- Inner wall of a drone's battery basket: hangs the whole basket on two tubes.
- Datum: middle of the wall's lower edge, x along it, z up, in mm.
- Tubes: 25 diameter, upright at x = ±100, each with M5 bolts at z = 36 and 108.
- Three cross frames, 6 thick, at x = 0 and ±209. M3 screws enter them at z = 15 and 125.
- Floor: 2 thick, underside at z = 5, with 24 wide tabs at x = ±52 and ±155.
- Two batteries, 19 kg together, centred 50 out from the wall's inner face. A hard landing makes that 950 N, and the middle frame takes half.
- Battery straps, 25 wide, pass through the wall.
- Rain. Mass matters.
- 120 a year.

The batteries hang out to one side, so this wall is bent as well as pulled. The end frames are the worst places, since each stands 109 mm beyond a tube. Its share of the overhang is about 237 N x 52 mm, and over the 110 mm between its screws that gives 112 N at the rim.

If the 9 mm rim strip took that alone, 4 mm sheet would see about 480 MPa beside the tube's upright. The lattice below shares the load, and 7075-T6 yields near 500. In 2 mm sheet the stress would be four times as high.

The wall is 430 x 132 mm. Solid uprights stand at the tubes and frames, where the bolts and screws are. Between them, diagonal crosses with 7 mm bars keep the bays stiff, save mass and let the straps through.

Four slots near the lower edge take the floor's tabs. The laser cuts it all in one pass, and the edges are then chamfered so they don't fray the straps.

CAD program (build123d, mm):

```python
"""Basket back, drawn lying flat: the brief's z is y here, and the thickness runs along z."""

import math
from build123d import *

CLEAR = {2: 2.4, 3: 3.4, 4: 4.5, 5: 5.5, 6: 6.6, 8: 9, 10: 10.2}
HANGER_X = 100
BASKET_L = 430
BASKET_H = 132
BASKET_T = 2
BAR = 7
FRAME_X = [-BASKET_L / 2 + 6, 0, BASKET_L / 2 - 6]
FRAME_SCREW_Z = (15, 125)
BASKET_BOLT_Z = (36, 108)
TRAY_Z = 5
TRAY_TABS = (-155, -52, 52, 155)
TAB_W = 24
BACK_T = 4


def sin(degrees):
    return math.sin(math.radians(degrees))


def cos(degrees):
    return math.cos(math.radians(degrees))


def rounded(*corners):
    """A closed outline through (u, v) or (u, v, corner radius)."""
    with BuildSketch(mode=Mode.PRIVATE) as sketch:
        area = sum(a[0] * b[1] - b[0] * a[1] for a, b in zip(corners, corners[1:] + corners[:1]))
        Polygon(*[c[:2] for c in (corners if area > 0 else corners[::-1])], align=None)
        for u, v, radius in [c for c in corners if len(c) == 3]:
            fillet(sketch.vertices().sort_by_distance((u, v, 0))[0], radius)
    return sketch.sketch


def lattice(u0, v0, u1, v1):
    """The four three-cornered windows that leave a diagonal cross in a bay."""
    u, v, slope = (u0 + u1) / 2, (v0 + v1) / 2, math.degrees(math.atan2(v1 - v0, u1 - u0))
    du, dv, r = BAR / 2 / sin(slope), BAR / 2 / cos(slope), 3
    return [rounded((u0 + du, edge, r), (u1 - du, edge, r), (u, v + s * dv, r)) for edge, s in ((v0, -1), (v1, 1))] + \
           [rounded((edge, v0 + dv, r), (edge, v1 - dv, r), (u + s * du, v, r)) for edge, s in ((u0, -1), (u1, 1))]


thickness = BACK_T

posts = [FRAME_X[0], -HANGER_X, 0, HANGER_X, FRAME_X[2]]
windows = [w for a, b in zip(posts, posts[1:]) for w in lattice(a + 6, 13, b - 6, BASKET_H - 9)]
with BuildPart() as side:
    with BuildSketch():
        RectangleRounded(BASKET_L, BASKET_H, 4, align=(Align.CENTER, Align.MIN))
        add(windows, mode=Mode.SUBTRACT)
        with Locations(*[(x, z) for x in FRAME_X for z in FRAME_SCREW_Z]):
            Circle(CLEAR[3] / 2, mode=Mode.SUBTRACT)
        with Locations(*[(x, z) for x in (-HANGER_X, HANGER_X) for z in BASKET_BOLT_Z]):
            Circle(CLEAR[5] / 2, mode=Mode.SUBTRACT)
        with Locations(*[(x, TRAY_Z - 0.1) for x in TRAY_TABS]):
            Rectangle(TAB_W + 0.5, max(BASKET_T + 0.4, 0.8 * thickness), align=(Align.CENTER, Align.MIN), mode=Mode.SUBTRACT)
    extrude(amount=thickness)

result = side.part
```
